A toy's 3 V motor drives three planet gears, and we need the sun gear for its shaft.

The planets are nylon, 12 teeth, module 0.4, 20 degree pressure angle, 3.0 mm wide. Their axes lie 4.8 mm from the shaft's. Measured from the motor's front face, they stand between 1.8 and 4.8 mm. The motor's boss ends at 1.6 mm and a turning carrier begins at 4.9 mm; touch neither. The shaft is 2.0 mm in diameter, with a straight knurl of 2.08 mm between 1.8 and 4.8 mm.

It turns at up to 18,000 rpm and must not slip at the stall torque of 2.2 N mm, for the life of the toy. It goes on from the shaft's free end, and there is no glue in our factory. 100,000 a year.

Without glue, the gear has to hold on the knurl by its press fit alone, for years. A plastic hub this thin would creep and let go, so I take free-cutting brass, turned from bar and then hobbed.

The planets' orbit fixes the teeth: 2 x 4.8 / 0.4 = 24 teeth for sun and planet together, so the sun has 12. Its tip diameter is 5.6 mm and its root 3.8 mm, which leaves 0.9 mm of brass round the 2.0 mm bore. The teeth are thinned by 0.06 mm for play.

It is 3.0 mm wide, the same as the planets, and clears the boss by 0.2 mm and the carrier by 0.1. The teeth run out at both ends, so the hob passes freely. A small countersink on the motor's side, 0.2 mm larger in radius than the bore, starts it on the knurl.

At stall the teeth carry 2.2 / 2.4 = 0.9 N, shared by three planets.

The part in OpenSCAD (millimetres):

```openscad
// Pinion. Its carrier end lies on z = 0, 4.8 mm from the motor's front face, and z runs toward the motor.

$fn = 96;

PRESSURE = 20;
FINE_MODULE = 0.4;
SUN_TEETH = 12;
BACKLASH = 0.06;
PINION_W = 3.0;
PINION_LEAD = 0.2;
SHAFT_D = 2;

ARC_STEPS = 8;
eps = 0.01;


function polar(radius, angle) = radius * [cos(angle), sin(angle)];

function involute(r, base_r) =
    let (a = acos(base_r / r)) tan(a) * 180 / PI - a;

// Points of the arc from a through b to c, both ends included.
function three_point_arc(a, b, c) =
    let (
        u = b - a,
        v = c - a,
        to_centre = [v.y * (u * u) - u.y * (v * v), u.x * (v * v) - v.x * (u * u)] / (2 * cross(u, v)),
        centre = a + to_centre,
        p = a - centre,
        q = c - centre,
        from = atan2(p.y, p.x),
        sweep = atan2(cross(p, q), p * q)
    )
    [for (i = [0:ARC_STEPS]) centre + polar(norm(p), from + sweep * i / ARC_STEPS)];


// Involute teeth, the first on +x.
module gear_outline(mod, teeth, root_d, tip_d, backlash) {
    pitch_r = mod * teeth / 2;
    base_r = pitch_r * cos(PRESSURE);
    function half(r) = 90 / teeth - backlash / 2 / pitch_r * 180 / PI
        + involute(pitch_r, base_r) - involute(max(r, base_r), base_r);
    root = root_d / 2;
    tip = tip_d / 2;
    start = max(root, base_r);
    middle = (2 * start + tip) / 3;
    gap = 360 / teeth - 2 * half(root);

    polygon([
        for (k = [0:teeth - 1])
            let (at = 360 * k / teeth)
            each concat(
                three_point_arc(
                    polar(start, at - half(start)),
                    polar(middle, at - half(middle)),
                    polar(tip, at - half(tip))
                ),
                [for (i = [1:3]) polar(tip, at + half(tip) * (i / 2 - 1))],
                three_point_arc(
                    polar(tip, at + half(tip)),
                    polar(middle, at + half(middle)),
                    polar(start, at + half(start))
                ),
                [for (i = [0:ARC_STEPS]) polar(root, at + half(root) + gap * i / ARC_STEPS)]
            )
    ]);
}


module fine_gear(teeth) {
    gear_outline(FINE_MODULE, teeth, FINE_MODULE * (teeth - 2.5), FINE_MODULE * (teeth + 2), BACKLASH);
}


difference() {
    linear_extrude(PINION_W) fine_gear(SUN_TEETH);

    translate([0, 0, -eps])
        cylinder(d = SHAFT_D, h = PINION_W + 2 * eps);
    translate([0, 0, PINION_W - PINION_LEAD - eps])
        cylinder(
            r1 = SHAFT_D / 2 - eps,
            r2 = SHAFT_D / 2 + PINION_LEAD + eps,
            h = PINION_LEAD + 2 * eps
        );
}
```
